- Job: joins a robot arm to its pair of rods, with a ball joint at each end.
- Datum: middle of the bar. Ball centres at ±95 mm, balls of 20 mm.
- The arm holds it in a reamed bore, 21 mm by 126 long, centred on the datum. An M6 screw with a 4 mm point reaches in at the middle, to 8 mm from the axis.
- Acetal cups sit on the outer side of the balls and reach 1.5 mm inward past their centres. The rods lean up to 39° either way and swing freely round the bar.
- Load: up to 1.9 kN on one ball, reversing at every pick.
- Hosed down daily. 1,500 a year.

Acetal wears quickly on a rough or soft ball, and the joint gets wet, so the bar is 420 stainless, hardened to 50 HRC. It is turned in one piece, so both balls share an axis; then the balls, the necks with their radii, and the seat are ground.

Behind each ball the bar narrows to a 10 mm neck, blended in with a 4 mm radius, so that the cup can lean without touching it. The neck runs to 12 mm from the ball's centre. From there a cone widens to the seat, with a 2 mm radius in the corner. When a rod stands square to the bar, the whole load acts across the neck, and it reverses at every pick. Bending at the neck's end is 1,900 × 12 / 98.2 = 232 MPa, or about 255 MPa with the corner. A ground neck lasts to about 590 MPa of reversed bending dry, but water can halve that, to some 295 MPa. That margin is thin, so before the bar goes into a robot, one must stand ten million reversals of the full load under spray.

A slimmer neck, left as turned, would not do. At 9 mm, with the cone starting 16 mm from the ball's centre, bending is 1,900 × 16 / 71.6 = 425 MPa, and a sharp corner raises that by about a third, to some 570 MPa. A turned neck lasts to only about 440 MPa, less when wet, so it could crack and let a rod go.

The seat is 20.97 mm, which leaves 0.03 mm in the bore for a retaining compound. A groove 4.1 mm wide and 16 mm across at its root takes the screw's point and sets the bar central.

CAD program (build123d, mm):

```python
"""Elbow bar."""

from functools import cache
from math import acos, cos, degrees, radians, sin
from build123d import *

ROD_SPAN = 190
TEE_HALF = 63
BALL_D, NECK_D, NECK_BLEND, NECK_END, NECK_CORNER = 20, 10, 4, 12, 2  # the necks are ground, with both their radii
BAR_D = 21
BAR_GROOVE = (16, 4.1)
UP = (Align.CENTER, Align.CENTER, Align.MIN)
FLIP = Rot(180, 0, 0)


def polar(r, angle):
    return r * cos(radians(angle)), r * sin(radians(angle))


def disc(d, z0, z1, mode=Mode.ADD):
    with Locations((0, 0, min(z0, z1))):
        Cylinder(d / 2, abs(z1 - z0), align=UP, mode=mode)


def groove(root, outside, z0, z1):
    add(make_ring(min(root, outside), max(root, outside), z1 - z0).moved(Pos(0, 0, z0)), mode=Mode.SUBTRACT)


@cache
def make_ring(bore, outside, length):
    with BuildPart() as ring:
        disc(outside, 0, length)
        disc(bore, 0, length, Mode.SUBTRACT)
    return ring.part


def ball_on_neck(ball_r, neck_r, blend, rest):
    """A ball at the origin that blends into a neck toward -z; rest: the corners from there on."""
    lean = degrees(acos((neck_r + blend) / (ball_r + blend)))
    waist = (neck_r, polar(ball_r + blend, -lean)[1])
    with BuildPart() as part:
        with BuildSketch(Plane.XZ):
            with BuildLine():
                ThreePointArc((0, ball_r), (ball_r, 0), polar(ball_r, -lean))
                RadiusArc(polar(ball_r, -lean), waist, -blend)
                Polyline(waist, *rest, (0, rest[-1][1]), (0, ball_r))
            make_face()
        revolve(axis=Axis.Z)
    return part.part


seat, reach = BAR_D / 2 - 0.015, ROD_SPAN / 2 - TEE_HALF
half = ball_on_neck(BALL_D / 2, NECK_D / 2, NECK_BLEND, [(NECK_D / 2, -NECK_END), (seat, 1 - reach), (seat, -ROD_SPAN / 2)])
with BuildPart() as bar:
    add([Pos(0, 0, ROD_SPAN / 2) * half, FLIP * Pos(0, 0, ROD_SPAN / 2) * half])
    groove(BAR_GROOVE[0], BAR_D + 1, -BAR_GROOVE[1] / 2, BAR_GROOVE[1] / 2)  # for the set screw
    # rounds the corner where each cone begins, as the load there reverses
    fillet([e for e in bar.edges().filter_by(GeomType.CIRCLE) if abs(abs(e.arc_center.Z) - (ROD_SPAN / 2 - NECK_END)) < 0.01], NECK_CORNER)

result = bar.part
```
